A drone's battery hangs under its hub in this housing, 25 a year. Datum: the hub plate's underside at its centre, x forward.

M3 x 12 screws from below enter threads above the 2 mm plate at (±75, ±19). Other bolts end up to 4 mm below the plate, and thin leads cross there. Within 12 mm of mid-length, leg brackets begin 46.5 mm from the centreline.

The pack, 175 x 65 x 58 mm and 1.35 kg, slides in from the front. It rests on a separate lid whose floor is 66.5 mm down. The lid's hooks point inward to 41.4 mm from the centreline, undersides 60.5 mm down; its guides face outward at 38.8 mm. Two 2.9 mm tapping screws rise through it at (-91.25, ±32.5). A 25 mm strap runs lengthwise round everything and must press on the pack's front.

Three aerials, one 8 mm and two 6 mm thick, hang on the left. A landing presses 84 N on the lid.

Spacers, ribs and aerial holders in one piece, 25 times a year, call for printing in PA12 powder.

The box is 190 x 90 mm with 2 mm walls. Four bosses hold it 4.5 mm below the plate, clear of the bolt ends. The box screws' heads are sunk in the roof, out of the pack's way. That leaves 60 mm of height for the 58 mm pack.

Four ribs guide the pack with 0.8 mm at each side and brace the walls. A stop in each rear corner, 7.5 mm long, ends its travel and takes a lid screw in a 2.3 mm pilot hole.

Low down, the walls step in and run between the lid's hooks and guides with 0.3 mm of play. A bead outside each wall overlaps the hook by 1.8 mm and carries the landing load along the whole length.

The roof is notched 7.5 mm at the front, so the strap reaches the pack. The holders on the left wall are 14 mm deep; one leans 45 degrees. A 4 mm hole crosses both walls.

The model, in CadQuery:

```python
"""Battery box; z = 0 is the top of its roof, 4.5 mm below the hub plate's underside. The battery slides in from the front, between four ribs that also brace the walls, up to a stop in each rear corner."""

import math
import cadquery as cq

M3_CLEAR = 3.4
LEAD_IN, GLUE_PLAY = 0.4, 0.3
BOX_L, BOX_W, BOX_H, BOX_WALL, BOX_BOSS_H, BOX_BOSS_D = 190, 90, 64, 2, 4.5, 10
BOX_SCREWS, BOX_HEAD_D, BOX_HEAD_H = (75, 19), 6.4, 2
BOX_GROOVE = 48.5
BOX_STEP = 3.9
BOX_BEAD = 2.1
LID_H = 11
HOOK_H = 3
LID_PLAY = 0.3
BOX_HOLE_X, BOX_HOLE_Z, BOX_HOLE_D = -71, 36.5, 4
BATTERY = (175, 65, 58)
BATTERY_PLAY = 0.8
BATTERY_STOP_W = 15
BATTERY_STOP_H = 12
TAPPING_L = 9.5
TAPPING_PILOT = 2.3
LID_SCREWS = [(-(BOX_L + BATTERY[0]) / 4, side * BATTERY[1] / 2) for side in (1, -1)]
STRAP_W = 25
TELEMETRY_AERIAL, CONTROL_AERIAL = (8, 135), (6, 100)  # diameter, length
AERIALS = [(TELEMETRY_AERIAL, 45, 0), (CONTROL_AERIAL, -40, 0), (CONTROL_AERIAL, 80, 45)]  # each with its x and its forward lean
AERIAL_Y, AERIAL_Z, HOLDER_L, HOLDER_WALL, HOLDER_LEAD_HOLE = 50, -28, 14, 1.5, 4


def fourfold(x, y):
    return [(x, y), (-x, y), (-x, -y), (x, -y)]


BOX_POSTS = fourfold(*BOX_SCREWS)


def across(half):
    """A section from its right half, (y, z) each."""
    return cq.Workplane("YZ").polyline([*half, *[(-y, z) for y, z in reversed(half)]]).close()


def aerial_place(x, lean):
    """The top of an aerial, which points down its z."""
    return cq.Location((x, AERIAL_Y, AERIAL_Z), (0, -lean, 0))


def aerial_holder(d):
    r = (d + GLUE_PLAY) / 2
    outer, wall_y = r + HOLDER_WALL, BOX_W / 2 - BOX_WALL - AERIAL_Y
    return (
        cq.Workplane("XY", origin=(0, 0, HOLDER_WALL))
        .moveTo(outer, 0)
        .threePointArc((0, outer), (-outer, 0))
        .lineTo(-outer, wall_y)
        .lineTo(outer, wall_y)
        .close()
        .extrude(-HOLDER_L - HOLDER_WALL)
        .faces(">Z")
        .workplane(origin=(0, 0, 0))
        .hole(HOLDER_LEAD_HOLE)
        .copyWorkplane(cq.Workplane("YX", origin=(0, 0, -HOLDER_L)))
        .cskHole(2 * r, 2 * (r + LEAD_IN), 90, HOLDER_L)
    )


def strap_notch():
    """Lets the strap bear on the battery's front face."""
    return (
        cq.Workplane("XY")
        .center(BOX_L / 2, 0)
        .rect(BOX_L - BATTERY[0], STRAP_W + 2)
        .extrude(-BOX_WALL)
        .edges("|Z")
        .fillet(0.8)
    )


side, neck, catch, floor = BOX_W / 2, BOX_W / 2 - BOX_STEP, LID_H - HOOK_H - BOX_H, BOX_WALL - BOX_H
rib, foot = side - BOX_WALL - BATTERY[1] / 2 - BATTERY_PLAY, floor + LID_PLAY

box = across([
    (side - 1, 0), (side, -1), (side, -BOX_GROOVE), (neck, -BOX_GROOVE), (neck, catch), (neck + BOX_BEAD, catch), (neck + BOX_BEAD, catch - 2), (neck, foot),
    (neck - BOX_WALL, foot), (neck - BOX_WALL, BOX_WALL - BOX_GROOVE), (side - BOX_WALL, 2 * BOX_WALL - BOX_GROOVE), (side - BOX_WALL, -BOX_WALL),
]).extrude(BOX_L / 2, both=True)

ribs = (
    cq.Workplane("XY")
    .pushPoints(fourfold(BOX_SCREWS[0], side - BOX_WALL - rib / 2))
    .rect(BOX_WALL, rib)
    .extrude(-BOX_GROOVE)
)
stops = (
    cq.Workplane("XY", origin=(0, 0, floor))
    .pushPoints([(x, math.copysign(neck - BATTERY_STOP_W / 2, y)) for x, y in LID_SCREWS])
    .rect((BOX_L - BATTERY[0]) / 2, BATTERY_STOP_W)
    .extrude(BATTERY_STOP_H)
)
pilots = (
    cq.Workplane("XY", origin=(0, 0, floor))
    .pushPoints(LID_SCREWS)
    .circle(TAPPING_PILOT / 2)
    .extrude(TAPPING_L)
)
posts = cq.Workplane("XY").pushPoints(BOX_POSTS).circle(BOX_BOSS_D / 2).extrude(BOX_BOSS_H)

box = (
    box.union(ribs)
    .union(stops)
    .cut(pilots)
    .union(posts)
    .copyWorkplane(cq.Workplane("YX", origin=(0, 0, -BOX_WALL)))
    .pushPoints([(y, x) for x, y in BOX_POSTS])
    .cboreHole(M3_CLEAR, BOX_HEAD_D, BOX_HEAD_H)
)

for (d, _), x, lean in AERIALS:
    box = box.union(cq.Workplane(obj=aerial_holder(d).val().moved(aerial_place(x, lean))))

box = box.cut(strap_notch())
box = box.cut(
    cq.Workplane("XZ", origin=(BOX_HOLE_X, 0, -BOX_HOLE_Z))
    .circle(BOX_HOLE_D / 2)
    .extrude(BOX_W, both=True)
)

result = box
```
